- Pivot pin for the rod ends of a small robot arm. It holds a bearing against a link, from one side only.
- Stack, measured from the bearing's outer face: bearing 0 to 4 mm, loose spacer ring 4 to 6.5 mm, link from 6.5 mm.
- Bearing: 4 mm bore; inner ring 5.6 mm outside. The outer ring turns and must not be touched.
- Spacer bore: 4.1 mm.
- Link: an M4 thread right through, 5 mm thick, or 3 mm with a 2 mm nut behind.
- Load, square to the pin at the bearing's middle: 55 N in use, 200 N in a jam. The rod swings to and fro.
- It is fitted and removed from the bearing's side with a hand tool.
- Dry indoor air.
- 1,800 a year.

A shoulder screw does this in one piece: head, journal and thread on one axis. I turn it from 303 stainless, which machines freely, and blacken it.

The journal is 3.98 mm for the 4 mm bore and stays plain for 5.5 mm. The bearing sits wholly on it, and the M4 thread starts inside the spacer, so the stack is clamped before the thread runs out. At 12 mm the pin passes through the link and nut with 0.5 mm to spare. Under the 7 mm head, a step 5.4 mm across and 0.3 mm high presses only on the inner ring.

The thread's root at the link is the weak section. In use it would see 55 × 4.5 / 3.04 = 81 MPa by itself. In a jam that becomes about 300 MPa, so the pin must be tight: 1 N m pulls about 1,250 N, and the clamped spacer then shares the bending. Medium threadlocker on the M4 thread keeps it tight as the rod swings, and a hand key still undoes it. A 2.5 mm hexagon socket takes the key.

CAD program (FreeCAD, mm):

```python
"""Link pin. z = 0 bears on the inner ring of an F684 bearing; the end is M4."""

import math

import FreeCAD as App
import Part
from FreeCAD import Vector

PLAY = 0.5  # height of the head's straight rim, below its rounding
SLIP = 0.02  # off a shaft that slides into its seat
F684 = (4, 9, 4, 10.3, 1, 5.6)
PIN_HEAD, PIN_HEAD_H, PIN_L = 7, 1.5, 12
PIN_STEP, PIN_STEP_D, PIN_PLAIN, PIN_KEY, PIN_KEY_DEEP = 0.3, 5.4, 5.5, 2.5, 1.5


def section(*points):
    """The half section (radius, z) of a turned piece."""
    return Part.Face(Part.makePolygon([Vector(r, 0, z) for r, z in points + points[:1]]))


journal, top = (F684[0] - SLIP) / 2, PIN_STEP + PIN_HEAD_H
pin = section((0, -PIN_L), (1.5, -PIN_L), (2, 0.5 - PIN_L), (2, -PIN_PLAIN), (journal, -PIN_PLAIN), (journal, 0), (PIN_STEP_D / 2, 0),
              (PIN_STEP_D / 2, PIN_STEP), (PIN_HEAD / 2, PIN_STEP), (PIN_HEAD / 2, top), (0, top)).revolve(Vector(0, 0, 0), Vector(0, 0, 1), 360)
pin = pin.makeFillet(PIN_HEAD_H - PLAY, [e for e in pin.Edges if e.CenterOfMass.z > top - 0.001])

key_radius = PIN_KEY / 2 / math.cos(math.pi / 6)
corners = [Vector(key_radius * math.cos(i * math.pi / 3), key_radius * math.sin(i * math.pi / 3), top) for i in range(6)]
key = Part.Face(Part.makePolygon(corners + corners[:1])).extrude(Vector(0, 0, -PIN_KEY_DEEP))

result = pin.cut(key)
Part.show(result)
```
